The lower leg of a powered leg frame, from knee to foot. Heights are from the knee axis.

- Knee: a pair of flanged sleeves, 16 across, is pressed in from both sides; their flanges stand 30 apart. The thigh's bar ends 36 above the axis. With the leg straight, a rubber pad meets the rear face from 15 to 27 above it.
- 247 below: a push rod's bracket sits on the rear face, with M5 threads 9 above and below that point.
- 330 below: a calf strap on the inner face, M6, adjustable.
- 426 below: an ankle plate on the front, M6.
- 450 below: the sole, held by an M8 screw from beneath.

The rod pushes with 900 N. Someone may step on the sole with 1,000 N, up to 120 inward. Two a year.

Strap and ankle plate want slots, and the knee's sleeves want 30 mm of width, so I use slotted 30 x 30 profile in 6063-T6.

The step is the worst load: 1,000 N x 120 mm = 120 Nm of side bending. At the reamed 16 mm knee bore, which cuts away the slot's lips, that gives about 65 MPa.

The bar runs 30 past the axis, so the pad lands fully on it. Its top corners then swing at 33.5 mm, inside the 36 left by the thigh.

The push rod's screws pass right through from the front. Their heads sit in seats 9 deep, below the surface. At the foot, the core is tapped M8, 20 deep, for the sole's screw. Saw, drill, counterbore, reamer and tap are all it needs.

The model, in CadQuery:

```python
"""Shank bar."""

import cadquery as cq

KNEE_HORN = 30
CLEVIS_SCREW = 9
KNEE_LEVER = 247
SHANK = 450

# Slotted aluminium profile, with the screw seat that suits it
size, slot, lip, room, floor, web, corner = 30, 8.2, 2.2, 16.5, 6, 1.6, 2
core, core_thread, sink = 6.8, 8, 9
SINK_D, CORE_TAP = 9, 2.5  # seat of an M5 cap screw; depth of a tapped core, in diameters
CLEAR_M5 = 5.5  # clearance hole
sleeve = 16

start, end = -SHANK, KNEE_HORN
half, under = size / 2, size / 2 - lip

# The section of a slotted profile
flank = [(slot / 2, half), (slot / 2, under), (room / 2, under),
         (room / 2, room / 2 + web), (floor - web, floor)]
groove = (
    cq.Workplane("XY", origin=(0, 0, start))
    .polyline(flank[::-1] + [(-x, y) for x, y in flank])
    .close()
    .extrude(end - start)
)

bar = (
    cq.Workplane("XY", origin=(0, 0, start))
    .rect(size, size)
    .extrude(end - start)
    .edges("|Z")
    .fillet(corner)
)
for turn in (0, 90, 180, 270):
    bar = bar.cut(groove.rotate((0, 0, 0), (0, 0, 1), turn))
bar = bar.cut(cq.Workplane("XY", origin=(0, 0, start)).circle(core / 2).extrude(end - start))

# Spacer hole at the knee
bar = bar.cut(cq.Workplane("YZ").circle(sleeve / 2).extrude(half, both=True))

# Clevis holes, with their screw seats
bar = (
    bar.copyWorkplane(cq.Workplane("XZ", origin=(0, -half, 0)))
    .pushPoints([(0, -KNEE_LEVER + s * CLEVIS_SCREW) for s in (1, -1)])
    .cboreHole(CLEAR_M5, SINK_D, sink)
)

# Tapped core at the foot
bar = bar.cut(
    cq.Workplane("XY", origin=(0, 0, start)).circle(core_thread / 2).extrude(CORE_TAP * core_thread)
)

result = bar
```
